In a robot's base a greased cable loop, in a 34 mm steel spring guard, rolls round as the turret turns. It springs outward and needs a slippery outer wall.

Datum: turret axis; cast trough floor z 0 (mm).

- Trough wall: radius 201 at the floor, 197 at z 172. Above it turns the turret's bore, radius 197, with a deck at z 212.
- Loop: centre at radius 171, from z 4 up to z 206. It rolls on the 2 mm floor of an inner guide, which lies on the liner's floor out to radius 184.
- Through the floor pass M6 posts at radius 146 (-9°, 62°, 116°), drains at radius 178, 5° each side of every quarter, and 16 mm bosses at (150, -55), (142, 54) and (163, 33), on which screws must clamp metal.
- Cables enter from outside between -19° and 35°, up to z 90.
- 300 a year.

A spring guard that rolls in grease wants a smooth, tough wall with low friction: HDPE. A thin tub of this size is thermoformed over a single tool and trimmed, which suits 300 a year better than an injection mould.

The wall is 2 mm thick. Its inside starts at radius 189, 1 mm outside the guard. It leans out by 1° to leave the tool, and reaches 194.5 outside at the top, 2.5 mm clear of the turning turret. At 202 mm high it passes the centre of the loop's upper run and stops 10 mm under the deck.

A floor ring runs in to radius 130 and lets the posts hold the liner down. Holes of 20 mm clear the bosses, so their screws bear on iron and not on plastic that creeps. A notch 112 mm high lets the cables in.

The model, in FreeCAD:

```python
"""Loop liner. The slippery outer wall that the loop springs against"""

import math

import FreeCAD as App
import Part
from FreeCAD import Vector

CLEAR = {3: 3.4, 4: 4.5, 5: 5.5, 6: 6.6, 8: 9, 10: 11, 12: 13.5}


def polar(r, angle, along=0):
    """The point at radius r and this angle, moved so far along the tangent there."""
    return App.Rotation(Vector(0, 0, 1), angle).multVec(Vector(r, along, 0))


def circle_of(pcd, count, start=0.0):
    return [polar(pcd / 2, start + 360 * k / count) for k in range(count)]


DRAINS = [p for start in (-5, 5) for p in circle_of(356, 4, start)]  # of the cable trough; the casting is screwed down through them
EARTH_BOSS = Vector(150, -55, 0)
LOOP_R, LOOP_D, BUNDLE_D, CLIP_LEG = 171, 34, 28, 11  # its radius about J1, its spring guard, its six bare cables, and the leg of a DIN 3016 clip
GUIDE_T = 2
LINER_R, LINER_H, LINER_DRAFT = (130, 191), 202, 1  # the outer guide: inside its floor, and over its wall's foot
NOTCH_R, NOTCH_W, NOTCH_H, NOTCH_ANGLES = 194, 20, 112, (-19, 35)  # a notch in its wall opens it to the connection box
BASE_RUN, BASE_CLIPS = 40, {LOOP_D: -50, BUNDLE_D: -80}  # the loop comes in on the tangent at this angle; its two clips lie so far along it
GLIDE_POSTS = [circle_of(292, 1, angle)[0] for angle in (-9, 62, 116)]


def holes(points, d, depth):
    return [Part.makeCylinder(d / 2, depth, p) for p in points]


def clip_arm(bundle):
    """From a clip's screw to the middle of what it grips."""
    return bundle / 2 + CLIP_LEG


CLIP_SCREWS = [polar(LOOP_R - clip_arm(bundle), BASE_RUN, along) for bundle, along in BASE_CLIPS.items()]
FLOOR_BOSSES = [EARTH_BOSS, *CLIP_SCREWS]  # they stand through the plastic, so that these screws clamp on iron; none lies where the loop rolls
BOSS_WAY = 20  # round the base's bosses


def floor_holes():
    return holes(GLIDE_POSTS + DRAINS, CLEAR[6], GUIDE_T) + holes(FLOOR_BOSSES, BOSS_WAY, GUIDE_T)


def liner_face(inset, height, hole):
    """The liner's outer face, or one that lies inset in it, from the floor's hole to the top."""
    foot = LINER_R[1] - inset
    r = 6 - inset
    # the round at the foot is tangent to the floor and to the drafted wall
    x = foot - r * math.tan(math.radians((90 - LINER_DRAFT) / 2))
    z = inset + r
    turns = [math.radians(a) for a in (-90, -(90 + LINER_DRAFT) / 2, -LINER_DRAFT)]
    bend = [Vector(x + r * math.cos(t), 0, z + r * math.sin(t)) for t in turns]
    top = Vector(foot + (height - inset) * math.tan(math.radians(LINER_DRAFT)), 0, height)
    return [Vector(hole, 0, inset), *bend, top]


outer = liner_face(0, LINER_H, LINER_R[0])
inner = liner_face(GUIDE_T, LINER_H, LINER_R[0])
half_section = Part.Wire([
    Part.LineSegment(outer[0], outer[1]).toShape(),
    Part.Arc(outer[1], outer[2], outer[3]).toShape(),
    Part.LineSegment(outer[3], outer[4]).toShape(),
    Part.LineSegment(outer[4], inner[4]).toShape(),
    Part.LineSegment(inner[4], inner[3]).toShape(),
    Part.Arc(inner[3], inner[2], inner[1]).toShape(),
    Part.LineSegment(inner[1], inner[0]).toShape(),
    Part.LineSegment(inner[0], outer[0]).toShape(),
])
liner = Part.Face(half_section).revolve(Vector(0, 0, 0), Vector(0, 0, 1), 360)
liner = liner.cut(floor_holes())

start, end = NOTCH_ANGLES
middle = (start + end) / 2
near, far = NOTCH_R - NOTCH_W / 2, NOTCH_R + NOTCH_W / 2
slot = Part.Wire([
    Part.Arc(polar(far, start), polar(far, middle), polar(far, end)).toShape(),
    Part.Arc(polar(far, end), polar(NOTCH_R, end, NOTCH_W / 2), polar(near, end)).toShape(),
    Part.Arc(polar(near, end), polar(near, middle), polar(near, start)).toShape(),
    Part.Arc(polar(near, start), polar(NOTCH_R, start, -NOTCH_W / 2), polar(far, start)).toShape(),
])
liner = liner.cut(Part.Face(slot).extrude(Vector(0, 0, NOTCH_H)))

result = liner.removeSplitter()
Part.show(result)
```
